A launcher head pans ±20° on a hollow 50 mm neck, and this part turns the neck. Heights are from the bearing flange under it, which it may rest on.

- Pinion: 18 teeth, module 1, from 4.5 to 11.5 high, its axis 54 mm behind the neck's. The ratio is 5:1.
- Neck: a shoulder at 11.5; two opposite keys, 6 mm wide, hang 2.8 mm below it, one to the left and one to the right. A groove 0.4 mm deep runs from −0.25 to 1.1, and slopes out to the full 50 mm at 2.1. The part goes on from below.
- A fixed 6 mm post, 35.5 mm behind the axis, must stop the head at ±22°.
- A reflective optical sensor looks down from 12.5 onto a dark deck, at 41 mm behind and 9 mm aside. It must see an edge somewhere between 12° and 20° of pan. The cap's boss round it ends at 12.1; the neck has no other catch against being lifted out than this part under that boss.
- Side walls stand 33.6 mm from the middle line.

The motor can put 1.8 N·m on the neck. Make 6,000 a year.

The part has to be gear, stop and sensor flag, and hold itself on the neck. Moulded PA6 does all that in one piece: it is tough enough for the teeth and gives enough to snap on. It must be white, so that the sensor can tell it from the deck.

At 5:1 the full wheel has 90 teeth and a 45 mm pitch radius. Only 13 teeth are needed: at 20° the mesh is five teeth from the middle, with one more beyond it. The motor's 1.8 N·m is 40 N at the teeth, about 13 MPa at their roots over the 7 mm width.

A curved slot behind the ring lets the post travel to ±22°. The rim is cut off 20.2 mm to each side, so at the stop its corner still clears the side walls. The same cut end passes the sensor at about 16°.

The ring has a 0.4 mm bead at its foot for the neck's groove, and 6.1 mm keyways at its top. The keys take the torque; the bead holds the part up, and holds the neck down when someone lifts the head.

The model, in CadQuery:

```python
"""Sector. The neck's axis is z, and the pinion is toward -x. The bearing flange, where the brief's heights start, is at z = 62."""

from math import acos, asin, cos, degrees, pi, radians, sin, tan
import cadquery as cq

TUBE = 50  # the neck's outside diameter
PIN_DRAFT = 0.6
MODULE = 1
WHEEL_TEETH = 90
SECTOR_TEETH = 13
BACKLASH = 0.16
MOTOR_DECK, GEAR_Z = (57, 60), (66.5, 73.5)
POST_X = -35.5
POST_D = 6
PAN_STOP = 22
BUSH_FLANGE = (60, 2)
SECTOR_FOOT = MOTOR_DECK[1] + BUSH_FLANGE[1]
BEAD = 0.4
NECK_R = 29


def slope(angle):
    return tan(radians(angle))


def polar(radius, angle):
    return radius * cos(radians(angle)), radius * sin(radians(angle))


def teeth(number, angles, start, end):
    """Involute teeth of 20 degrees at the given angles, each rooted a little inside the root circle."""
    pitch = MODULE * number / 2
    base, root, tip = pitch * cos(radians(20)), pitch - 1.25 * MODULE, pitch + MODULE
    involute = lambda r: tan(acos(base / r)) - acos(base / r)
    half = lambda r: degrees((pi * MODULE - BACKLASH) / (4 * pitch) + involute(pitch) - involute(r))
    low = max(base, root)
    middle = (low + tip) / 2
    sketch = cq.Workplane("XY", origin=(0, 0, start))
    for angle in angles:
        sketch = (
            sketch.moveTo(*polar(root - 0.5, angle - half(low)))
            .lineTo(*polar(low, angle - half(low)))
            .threePointArc(polar(middle, angle - half(middle)), polar(tip, angle - half(tip)))
            .lineTo(*polar(tip, angle + half(tip)))
            .threePointArc(polar(middle, angle + half(middle)), polar(low, angle + half(low)))
            .lineTo(*polar(root - 0.5, angle + half(low)))
            .close()
        )
    return sketch.extrude(end - start)


low, high = GEAR_Z
foot, root, grip = SECTOR_FOOT, MODULE * (WHEEL_TEETH / 2 - 1.25), TUBE / 2 + 0.02
window = PAN_STOP + degrees(asin(POST_D / 2 / -POST_X))
bottom = cq.Workplane("XY", origin=(0, 0, low))
top = cq.Workplane("XY", origin=(0, 0, high))

shoulder = -20.2 / slope(window + 5)
web = (
    top.polyline([(0, 0), (shoulder, 20.2), (-50, 20.2), (-50, -20.2), (shoulder, -20.2)])
    .close()
    .extrude(low - high, taper=PIN_DRAFT)
    .intersect(top.circle(root).extrude(low - high, taper=PIN_DRAFT))
)
opening = (
    bottom.polyline([(0, 0), polar(70, 180 - window), (-70, 0), polar(70, 180 + window)])
    .close()
    .extrude(high - low, taper=PIN_DRAFT)
    .intersect(bottom.circle(root - 4).extrude(high - low, taper=PIN_DRAFT))
    .cut(bottom.circle(NECK_R - 2).extrude(high - low))
)
neck = top.circle(NECK_R - 0.25).extrude(foot - high, taper=PIN_DRAFT)
bore = (
    cq.Workplane("XZ")
    .polyline([
        (0, foot), (grip - BEAD, foot), (grip - BEAD, foot + 1), (grip, foot + 2),
        (grip, high - 4), (grip + 0.3, high - 3.7), (grip + 0.4, high), (0, high),
    ])
    .close()
    .revolve(360, (0, 0, 0), (0, 1, 0))
)
sector_keyway = top.rect(2 * 3.05, 2 * (NECK_R + 1)).extrude(-3)

sector = (
    web.cut(opening)
    .union(teeth(WHEEL_TEETH, [180 + (n - SECTOR_TEETH // 2) * 360 / WHEEL_TEETH for n in range(SECTOR_TEETH)], low, high))
    .union(neck)
    .cut(bore)
    .cut(sector_keyway)
)

result = sector
```
